Robot joints in a kitchen have a cast housing closed by a plastic cap. A seal between them must keep out splashing water and dust (IP54). Six per kitchen, 600 a year.

- The housing's rim is a ring, 116 mm outside and 106 mm inside, cut at an 18° slope. Seen square to the slope it measures 122 × 116 outside and 111.5 × 106 inside.
- The cap's edge, 2.5 mm wide, presses on the outer part of the rim. Metal spacers fix the gap between them at 1.35 mm.
- At the low end of the slope the cap has a moulding mark on its edge. Keep the seal 1.5 mm in from the rim's outside there.
- The cap comes off for service and is held by three M3 screws, so the seal must press softly.
- The seal should stay on the housing when the cap is lifted.

Three small screws and a plastic cap can't squeeze solid rubber evenly, so the seal is soft foam. It must be a closed-cell one: open cells, squeezed by only a third, soak up water and let it through. It is 2 mm thick when free and 1.35 mm when closed, about a third of squeeze. The spacers fix that, however hard the screws are pulled.

It is die-cut from sheet, flat, and glued to the sloping rim. The true outline there is an ellipse. I use two half circles joined by short straights, which is simpler to draw and to cut: 120.7 × 114.8 mm outside and 111.5 × 106 mm inside. That leaves a band 4.4 mm wide on the short axis, set back 0.6 mm from the housing's outside on both axes and about flush with it in between.

At the low end a straight cut takes 1 mm off the outline. The edge then lies 1.6 mm inside the rim, clear of the cap's moulding mark. The flat also shows which way round the gasket goes.

The model, in FreeCAD:

```python
"""Large cap gasket."""

import math
import FreeCAD as App
import Part
from FreeCAD import Vector

SLANT = 18
CAP_GASKET = 2
GASKET_FLAT = 1
d = 116
chamber = 106


def slot(length, width, height):
    r = width / 2
    x = length / 2 - r
    outline = Part.Wire([
        Part.LineSegment(Vector(-x, -r, 0), Vector(x, -r, 0)).toShape(),
        Part.Arc(Vector(x, -r, 0), Vector(x + r, 0, 0), Vector(x, r, 0)).toShape(),
        Part.LineSegment(Vector(x, r, 0), Vector(-x, r, 0)).toShape(),
        Part.Arc(Vector(-x, r, 0), Vector(-x - r, 0, 0), Vector(-x, -r, 0)).toShape(),
    ])
    return Part.Face(outline).extrude(Vector(0, 0, height))


longer = 1 / math.cos(math.radians(SLANT))
width = d - 1.2
length = width * longer

gasket = slot(length, width, CAP_GASKET)
opening = slot(chamber * longer, chamber, CAP_GASKET + 2).translated(Vector(0, 0, -1))
gasket = gasket.cut(opening)

# a flat keeps it clear of the vestige of the cap's gate
flat = Part.makeBox(GASKET_FLAT + 1, width, CAP_GASKET + 2, Vector(-length / 2 - 1, -width / 2, -1))
gasket = gasket.cut(flat)

result = gasket
Part.show(result)
```
